Carry a laser scanner at the right height in the nose of an indoor robot. The scanner weighs 185 g, has a 54 mm square body, and must sit level with its underside 56 mm above the chassis plate.

Datum: the midpoint between two M4 threads in that plate, at x ±47. From there the scanner's four M3 threads, open downward, are at x ±18, y −10 and +14. Its plugs leave toward the rear. An inverter stands 28 mm behind the datum; the round shell is 30 mm ahead of it at the feet. Hard acceleration adds less than 1 N, so what counts is that the scan plane doesn't tilt or shake. The scanner is fitted to its support on the bench. Quantity: 300 a year.

With next to no load, the aim is a level top from a cheap piece. A bridge folded from one strip gives it: two feet, two legs and a flat top, laser cut from 2 mm DC01 with four bends, then zinc plated. Standing on both sides, it holds the scanner steadier than a single upright would.

The strip is 40 wide, so it reaches 20 mm each way from the datum and clears both the inverter and the shell. The top is 68 across and carries the full width of the 54 mm body. The legs stand 64 apart inside, which leaves room to drive the M3 screws from below on the bench.

The feet reach out to ±55, with 4.5 holes for the M4 screws outside the legs, where a key comes straight down.

The model, in FreeCAD:

```python
"""Lidar shelf."""

import FreeCAD as App
import Part
from FreeCAD import Vector

SIDES = (1, -1)
CLEAR = {3: 3.4, 4: 4.5, 5: 5.5, 6: 6.6}


def corners(x, y, at=(0, 0)):
    return [(at[0] + i * x, at[1] + j * y) for j in SIDES for i in SIDES]


SHELL_Z = 78
SLOT_Z = 184
FLOOR_T = 8
FLOOR_TOP = SHELL_Z + FLOOR_T
LIDAR_Y = 238
LIDAR_H = 42
LIDAR_Z, LIDAR_HOLES = SLOT_Z - LIDAR_H, corners(18, 12, (0, -4))
SHELF_T, SHELF_W, SHELF_Y, SHELF_HOLE_X = 2, 40, 232, 47
SHELF_H = LIDAR_Z - FLOOR_TOP - SHELF_T / 2
SHELF_LINE = [(-55, SHELF_T / 2), (-33, SHELF_T / 2), (-33, SHELF_H), (33, SHELF_H), (33, SHELF_T / 2), (55, SHELF_T / 2)]


def folded(line, t):
    """Section of a strip folded along its middle line, with an inside radius of one thickness."""
    radius = 1.5 * t
    points = [Vector(x, 0, z) for x, z in line]
    dirs = [(b - a).normalize() for a, b in zip(points, points[1:])]
    sides, starts, ends = [], [], []
    for d in (t / 2, -t / 2):
        # d is the distance to the left of the middle line
        edges = []
        last = points[0] + Vector(-dirs[0].z, 0, dirs[0].x) * d
        starts.append(last)
        for corner, u, v in zip(points[1:-1], dirs, dirs[1:]):
            turn = 1 if u.x * v.z - u.z * v.x > 0 else -1
            r = radius - turn * d
            centre = corner + (v - u) * radius
            first, middle, end = centre - v * r, centre + (u - v).normalize() * r, centre + u * r
            edges.append(Part.makeLine(last, first))
            edges.append(Part.Arc(first, middle, end).toShape())
            last = end
        end = points[-1] + Vector(-dirs[-1].z, 0, dirs[-1].x) * d
        edges.append(Part.makeLine(last, end))
        ends.append(end)
        sides.append(edges)
    left, right = sides
    outline = left + [Part.makeLine(ends[0], ends[1])] + right[::-1] + [Part.makeLine(starts[1], starts[0])]
    return Part.Face(Part.Wire(outline))


def holes(points, d, depth):
    return [Part.makeCylinder(d / 2, depth, Vector(x, y, 0)) for x, y in points]


def shifted(points, at):
    return [(at[0] + x, at[1] + y) for x, y in points]


section = folded(SHELF_LINE, SHELF_T).translated(Vector(0, -SHELF_W / 2, 0))
p = section.extrude(Vector(0, SHELF_W, 0))
p = p.cut(holes([(i * SHELF_HOLE_X, 0) for i in SIDES], CLEAR[4], SHELF_T))
p = p.cut(holes(shifted(LIDAR_HOLES, (0, LIDAR_Y - SHELF_Y)), CLEAR[3], SHELF_H + SHELF_T))

result = p
Part.show(result)
```
